In a prosthetic hand's quick-release wrist, a small coil spring pushes a lock ring back to its locked position, and this part passes the push from spring to ring (150 a year). Measured from the wrist axis and the coupling's end face (z 0), the ring offers a tab between radius 18.55 and 19.45 mm, 9° wide at 162°, with its top at z 13; the spring, 2.2 mm outside and 1.5 mm inside, lies at z 12.15 on a straight line that comes nearest the axis at 187° and radius 18.6 mm, and ends 5.5 mm before that point with a push of 2.6 to 6.5 N. The part swings 9° toward the spring in a greased arc pocket 4 mm wide on radius 19 mm, with round ends centred at 157.5° and 177°, a floor at z 11 and a lid at z 13.3. Beyond the pocket the spring lies in a straight slot 2.6 mm wide, centred on its line.

The tab is only 0.9 mm thick, less than the spring's bore, so it cannot centre the spring itself. The shoe gives it a proper seat. With 6.5 N at most, strength hardly matters; sliding and a small odd shape do, so it is powder-printed in PA12 without tooling.

- The body is an arc 3.4 mm wide and 2 mm thick. That leaves 0.3 mm at each side of the pocket and 0.15 mm above and below.
- A through slot, 1.15 × 3.25 mm, drops over the tab with about 0.1 mm or more all round, which adhesive fills.
- The end toward the spring is cut flat, square to the spring's line, so that the last coil sits evenly.
- A 0.9 mm peg stands 1.5 mm into the spring's 1.5 mm bore and keeps it from slipping off as it shortens. It is thin, and set 0.2 mm nearer the wrist axis than the spring's line, because at the full 9° it has swung outward, toward the outer corner where the spring's slot meets the pocket. A 1.2 mm peg on the spring's line would leave only 0.19 mm there for the 0.35 mm wire, and pinch it; this one leaves 0.54 mm.

The part in FreeCAD (millimetres):

```python
"""Spring shoe."""

import math
import FreeCAD as App
import Part
from FreeCAD import Vector

RACE_D = 38.9
RING_MOUTH = 37.1
TAB_AT = 162
TAB_ARC = 9
SHOE_FLOOR, SHOE_T, SHOE_W, SHOE_ARC = 11, 2, 3.4, (-4.5, 6)
SPRING_D = 2.2
SPRING_WIRE = 0.35
SPRING_L = 11
SPRING_R = 18.6
SPRING_AT = 187
SLEEVE_TOP = 13.3


def block(x, y, z):
    return Part.makeBox(x[1] - x[0], y[1] - y[0], z[1] - z[0], Vector(x[0], y[0], z[0]))


def rod(d, start, end):
    return Part.makeCylinder(d / 2, math.dist(start, end), Vector(*start), Vector(*end) - Vector(*start))


def polar(r, angle):
    return r * math.cos(math.radians(angle)), r * math.sin(math.radians(angle))


def both(half):
    return -half, half


TRACK_R = (RACE_D + RING_MOUTH) / 4
ON_SPRING = (
    App.Placement(Vector(0, 0, 0), App.Rotation(Vector(0, 0, 1), SPRING_AT))
    * App.Placement(
        Vector(SPRING_R, -SPRING_L / 2, (SHOE_FLOOR + SLEEVE_TOP) / 2),
        App.Rotation(Vector(1, 0, 0), -90),
    )
)


def track(start, end, width, z=0):
    """An arc slot on the lock ring's circle."""
    def at(r, angle):
        return Vector(*polar(r, angle), z)

    inner, outer = TRACK_R - width / 2, TRACK_R + width / 2
    middle = (start + end) / 2
    start_tip = at(TRACK_R, start) + Vector(*polar(width / 2, start - 90), 0)
    end_tip = at(TRACK_R, end) + Vector(*polar(width / 2, end + 90), 0)
    edges = [
        Part.Arc(at(outer, start), at(outer, middle), at(outer, end)).toShape(),
        Part.Arc(at(outer, end), end_tip, at(inner, end)).toShape(),
        Part.Arc(at(inner, end), at(inner, middle), at(inner, start)).toShape(),
        Part.Arc(at(inner, start), start_tip, at(outer, start)).toShape(),
    ]
    return Part.Face(Part.Wire(edges))


shoe = track(TAB_AT + SHOE_ARC[0], TAB_AT + SHOE_ARC[1], SHOE_W, (SHOE_FLOOR + SLEEVE_TOP - SHOE_T) / 2).extrude(Vector(0, 0, SHOE_T))

tab = block((RING_MOUTH / 2 - 0.15, RACE_D / 2 + 0.1), both(polar(RACE_D / 2, TAB_ARC / 2)[1] + 0.1), (0, SLEEVE_TOP))
shoe = shoe.cut(tab.rotated(Vector(0, 0, 0), Vector(0, 0, 1), TAB_AT))

shoe = shoe.cut(block(both(3), both(3), (0, 3)).transformed(ON_SPRING.toMatrix()))

# the spring's peg, set toward the wrist axis: it swings outward, and must leave room for the wire
peg = rod(SPRING_D - 2 * SPRING_WIRE - 0.6, (-0.2, 0, -0.5), (-0.2, 0, 1.5))
shoe = shoe.fuse(peg.transformed(ON_SPRING.toMatrix())).removeSplitter()

result = shoe
Part.show(result)
```
